Five push-button switches on a circuit board have to be worked from the front of a driver's panel. The panel is 1.6 mm thick. Taking its back face as datum, the board lies 5.8 mm behind and the switches stand 1.6 mm high on it, in a row at 5.8 mm pitch. Five 4 mm holes in the panel face them. Two ledges on the panel's back, 1 mm high and 6.2 mm apart, run above and below the row, and the space there is 33.5 mm wide. A closed door lies 2.8 mm in front of the datum and must never press a key. A switch clicks after about 0.25 mm of travel. Yearly need: 100,000.

One silicone pad replaces five loose buttons, and goes in as a single piece. It is pressed in a two-plate mould that parts at the back of its web.

The web is 31.4 x 6 mm and 1 mm thick. It lies between the ledges with 0.1 mm a side, and each key pushes in by bending it. It is too soft to serve as the spring: it is held only at its ends, 28.8 mm apart, and a plain strip of silicone (E about 3 MPa) pushes back at the middle key with only 192EI/L³ x 0.5 mm = 0.006 N. The switch's own spring returns the key, and the last 0.25 mm may stay as play, which holds no switch down. The keys are 3.6 mm at the root, which leaves 0.2 mm round them in the 4 mm holes, and taper by 2° to leave the mould. They stand 1 mm out of the panel and stay 0.2 mm short of the door.

Behind each key a 3 mm plunger ends 0.25 mm before its switch, so tolerances don't hold a switch down. With the switch's own travel a key moves about 0.5 mm. A foot at each end reaches the board and keeps that end of the web against the panel.

The model, in build123d:

```python
"""Key pad: x runs across, y back from the panel and z up.

The panel's back face is at y = 4.2, and the middle key at x = 20, z = 125.5.
"""

from math import radians, tan
from build123d import *

WIDTH = 40
WALL = 1.6
PANEL_Y = 2.6
KEY_Z, KEY_PITCH, KEYS, KEY_D, KEY_WEB, SWITCH_H = 125.5, 5.8, 5, 3.6, 1, 1.6
KEY_STRIP = 6
KEY_OUT = 1
PLUNGER_D = 3
KEY_PLAY = 0.25
KEY_XS = [WIDTH / 2 + (k - (KEYS - 1) / 2) * KEY_PITCH for k in range(KEYS)]
DISPLAY_Y = 10
DISPLAY_W = 32


def about(centre, size):
    return centre - size / 2, centre + size / 2


def facing(y):
    """Sketch plane at y, looking forward: its axes are x and z."""
    return Plane.XZ.offset(-y)


def span(us, vs, r=0, mode=Mode.ADD):
    """A rectangle between two pairs of edges."""
    with Locations((sum(us) / 2, sum(vs) / 2)):
        size = abs(us[1] - us[0]), abs(vs[1] - vs[0])
        RectangleRounded(*size, r, mode=mode) if r else Rectangle(*size, mode=mode)


def block(xs, ys, zs, mode=Mode.ADD):
    """A box between three pairs of faces."""
    with Locations(tuple(sum(pair) / 2 for pair in (xs, ys, zs))):
        Box(*(abs(b - a) for a, b in (xs, ys, zs)), mode=mode)


def pin(start, way, d, length, mode=Mode.ADD, taper=0):
    """A round pin, boss or hole from a point along a direction."""
    with Locations(Plane(start, z_dir=way)):
        base = (Align.CENTER, Align.CENTER, Align.MIN)
        if taper:
            Cone(d / 2, d / 2 - length * tan(radians(taper)), length, align=base, mode=mode)
        else:
            Cylinder(d / 2, length, align=base, mode=mode)


back = PANEL_Y + WALL
with BuildPart() as pad:
    with BuildSketch(facing(back)):
        span(about(WIDTH / 2, DISPLAY_W - 0.6), about(KEY_Z, KEY_STRIP), 1)
    extrude(amount=-KEY_WEB)
    for x in KEY_XS:
        pin((x, back, KEY_Z), (0, -1, 0), KEY_D, WALL + KEY_OUT, taper=2)
        pin((x, back + KEY_WEB, KEY_Z), (0, 1, 0), PLUNGER_D, DISPLAY_Y - SWITCH_H - KEY_PLAY - back - KEY_WEB, taper=2)
    for x in about(WIDTH / 2, DISPLAY_W - 2):  # feet on the board
        block(about(x, 1.2), (back + KEY_WEB, DISPLAY_Y), about(KEY_Z, KEY_D))

result = pad.part
```
